Fitters reach a robot's wiring through a round hand hole in the turret, and this seal lies under its lid. The hole is 48 mm across, in a flat milled pad 74 mm across. The lid is a flat steel disc, 74 mm across and 2 mm thick, held by four M4 screws on a 61 mm circle. The joint must keep out water to IP67 and stand oil and grease, and the lid is opened now and then for service. One goes into each arm, 4,000 a year.

Both faces are flat and stiff, and the screws are only 43 mm apart. A solid rubber sheet can therefore be squeezed evenly, without a groove in the casting. Nitrile stands oil and grease, and recovers when the lid is opened and closed again.

I take 1 mm sheet, which the screws squeeze to about 0.8 mm. The ring covers the whole pad, 74 mm outside and 48 mm inside, so the band is 13 mm wide. The four 4.5 mm holes lie in its middle with 4.25 mm of rubber on either side. Water that creeps in at the rim or down a screw thus still meets rubber before the opening.

A steel-rule die cuts outline, window and holes in one stroke. The ring is the same on both faces and at every quarter turn, so it cannot be fitted wrongly.

CAD program (CadQuery, mm):

```python
"""Turret gasket."""

import cadquery as cq

GASKET = 1  # nitrile, under flat lids; the screws squeeze it to 0.8; drawn as cut
CLEAR = {3: 3.4, 4: 4.5, 5: 5.5, 6: 6.6}
PORT = (48, 74)
PORT_BOLTS = (4, 61, 4, 45)  # count, circle, size, start

count, circle, size, start = PORT_BOLTS

result = (
    cq.Workplane("XY")
    .circle(PORT[1] / 2)
    .circle(PORT[0] / 2)
    .polarArray(circle / 2, start, 360, count)
    .circle(CLEAR[size] / 2)
    .extrude(GASKET)
)
```
